Please design the piece that closes the front of a flameproof servo motor and carries it on the machine. Datum: mounting face, distances rearward.

- Machine: pilot 60 j6, 2.5 high; four M5 bolts on a 75 circle at 45°.
- Housing: 70 square, front face at 9, bore 59; four M4 threads on a 71 circle from 30°; a 3 mm dowel at (30.5, -17.5), 4 proud.
- Ball bearing 15 x 32 x 9, starting at 10. A 53 mm retainer clamps it from the front with four M3 on a 41 circle from 0°; its back lies at 7.2, and its 31.9 nose carries a 1.5 mm O-ring.
- Brake: bore 24, starting at 29, three M3 on a 39 circle from 15°.
- Shaft behind the bearing: 17.75.

Gas joints: 12.5 long at least, 0.3 play at most round the shaft. Test pressure 15 bar; bearing load 257 N across, 125 N along. IP65. 600 a year.

Bearing seat and shaft bore decide the process: they must share one axis, or the shaft touches in its 0.25 mm of play. So the piece is turned from 6061 bar, with both cut in one pass, then squared and drilled.

The 18 mm bore runs 13 mm, longer than the 12.5 asked, because a hub reaches back to 33.5. The hub's outside, 23.96, also centres the brake. The shoulder behind the bearing opens to 28 mm, so that it touches only the outer ring.

The spigot is 20 long and 58.96 across. Its O-ring groove lies near the front, which leaves 16 mm of plain joint behind it. At 15 bar the four M4 screws share 1.5 × π/4 × 59² = 4.1 kN, about 1 kN each. Their heads sink below the mounting face. The M3 threads for retainer and brake are blind, so no hole bypasses a joint.

The model, in CadQuery:

```python
"""Front flange."""

import math
import cadquery as cq

FRAME = 70
CORNER_D = 93  # across the turned corners
FLANGE_T = 9
EDGE, LEAD_IN = 0.3, 0.5
PILOT_D = 60
PILOT_H = 2.5
MOUNT_PCD, MOUNT_D = 75, 5.5
PITCH = {3: 0.5, 4: 0.7, 5: 0.8}
CLEARANCE = {3: 3.4, 4: 4.5, 5: 5.5}
COUNTERBORE = {3: 5.8, 4: 7.5, 5: 9.5}
DRILL_PAST = 2  # drilled depth beyond a blind thread
FLANGE_SCREW_PCD, FLANGE_SCREW_ANGLE, FLANGE_SCREW_SEAT = 71, 30, 4.3
RETAINER_SCREW_PCD = 41
SMALL_THREAD_L = 8
BRAKE_THREAD_L = 6
DOWEL_SLIP_D = 3.3
DOWEL_HOLE_L = 5.5
DOWEL = (30.5, -17.5)
FRONT_BORE_D = 59
FRONT_SPIGOT_L = 20
SPIGOT_PLAY = 0.04
FRONT_SPIGOT_END = FLANGE_T + FRONT_SPIGOT_L
ORING_GROOVE_W = 2.15
ORING_GROOVE_DEPTH = 1.15
ORING_LAND = 1.3
HUB_D, HUB_END = 23.96, 33.5  # the hub also centres the brake
FLAME_BORE_D = 18
RECESS_D = 53
RECESS_FLOOR, NOSE_PLAY = 7.5, 0.1
FRONT_BEARING = (15, 32, 9)  # bore, outside, width
FRONT_BEARING_Z = 10
FRONT_BEARING_END = FRONT_BEARING_Z + FRONT_BEARING[2]
ABUTMENT_D, ABUTMENT_L = 28, 1  # the shoulder touches the outer ring only
BRAKE_SCREW_PCD = 39
BRAKE_SCREW_ANGLE = 15


def circle_of(pcd, count, start=0):
    return cq.Workplane("XY").polarArray(pcd / 2, start, 360, count)


MOUNT_HOLES = circle_of(MOUNT_PCD, 4, 45)
FLANGE_SCREWS = circle_of(FLANGE_SCREW_PCD, 4, FLANGE_SCREW_ANGLE)
RETAINER_SCREWS = circle_of(RETAINER_SCREW_PCD, 4)
BRAKE_SCREWS = circle_of(BRAKE_SCREW_PCD, 3, BRAKE_SCREW_ANGLE)


def broken(corners):
    """(diameter, z) points; a third number chamfers that corner."""
    points = []
    for k, (d, z, *edge) in enumerate(corners):
        if not edge:
            points.append((d, z))
            continue
        for other in (corners[k - 1], corners[(k + 1) % len(corners)]):
            way = cq.Vector((other[0] - d) / 2, other[1] - z).normalized() * edge[0]
            points.append((d + 2 * way.x, z + way.y))
    return points


def turned(corners):
    """A turned piece from its half section."""
    return (
        cq.Workplane("XZ")
        .polyline([(d / 2, z) for d, z in broken(corners)])
        .close()
        .revolve(360, (0, 0), (0, 1))
    )


def groove(d, floor_d, z, width):
    return [(d, z), (floor_d, z), (floor_d, z + width), (d, z + width)]


def drill_point(d):
    return d / 2 / math.tan(math.radians(70))


def tapped_holes(size, places, z, length, way):
    """Blind threads from the face at z; way is 1 rearward, -1 forward."""
    core, bottom = size - PITCH[size], z + way * (length + DRILL_PAST)
    hole = turned([(0, z), (size, z), (size, z + way * length), (core, z + way * length),
                   (core, bottom), (0, bottom + way * drill_point(core))]).val()
    return places.eachpoint(lambda place: hole.moved(place))


def dowel_hole(place, z, way):
    """Drilled for the free half of a dowel."""
    bottom = z + way * DOWEL_HOLE_L
    hole = turned([(0, z), (DOWEL_SLIP_D, z), (DOWEL_SLIP_D, bottom),
                   (0, bottom + way * drill_point(DOWEL_SLIP_D))])
    return hole.translate((*place, 0))


def screw_holes(size, places, face, seat, end):
    """Counterbored clearance holes from face to end; the head bears at seat."""
    hole = turned([(0, face), (COUNTERBORE[size], face), (COUNTERBORE[size], seat),
                   (CLEARANCE[size], seat), (CLEARANCE[size], end), (0, end)]).val()
    return places.eachpoint(lambda place: hole.moved(place))


FRONT_SPIGOT_D = FRONT_BORE_D - SPIGOT_PLAY
FRONT_ORING_D, FRONT_ORING_Z = FRONT_BORE_D - 2 * ORING_GROOVE_DEPTH, FLANGE_T + ORING_LAND
RETAINER_NOSE_D = FRONT_BEARING[1] - NOSE_PLAY
NOSE_ORING_SEAT_D, NOSE_ORING_END = RETAINER_NOSE_D + 2 * ORING_GROOVE_DEPTH, RECESS_FLOOR + ORING_GROOVE_W
FLANGE_BORE = [(RECESS_D, -PILOT_H, LEAD_IN), (RECESS_D, RECESS_FLOOR), (NOSE_ORING_SEAT_D, RECESS_FLOOR, EDGE),
               (NOSE_ORING_SEAT_D, NOSE_ORING_END), (FRONT_BEARING[1], NOSE_ORING_END, EDGE),
               (FRONT_BEARING[1], FRONT_BEARING_END), (ABUTMENT_D, FRONT_BEARING_END), (ABUTMENT_D, FRONT_BEARING_END + ABUTMENT_L),
               (FLAME_BORE_D, FRONT_BEARING_END + ABUTMENT_L, EDGE)]

flange = (
    turned([
        *FLANGE_BORE, (FLAME_BORE_D, HUB_END),
        (HUB_D, HUB_END, LEAD_IN), (HUB_D, FRONT_SPIGOT_END), (FRONT_SPIGOT_D, FRONT_SPIGOT_END, LEAD_IN),
        *groove(FRONT_SPIGOT_D, FRONT_ORING_D, FRONT_ORING_Z, ORING_GROOVE_W)[::-1], (FRONT_SPIGOT_D, FLANGE_T),
        (CORNER_D, FLANGE_T, EDGE), (CORNER_D, 0, EDGE), (PILOT_D, 0), (PILOT_D, -PILOT_H, LEAD_IN)])
    .intersect(cq.Workplane("XY").box(FRAME, FRAME, 4 * HUB_END))
    .cut(MOUNT_HOLES.circle(MOUNT_D / 2).extrude(FLANGE_T))
    .cut(screw_holes(4, FLANGE_SCREWS, 0, FLANGE_SCREW_SEAT, FLANGE_T))
    .cut(tapped_holes(3, RETAINER_SCREWS, RECESS_FLOOR, SMALL_THREAD_L, 1))
    .cut(tapped_holes(3, BRAKE_SCREWS, FRONT_SPIGOT_END, BRAKE_THREAD_L, -1))
    .cut(dowel_hole(DOWEL, FLANGE_T, -1))
)

result = flange
```
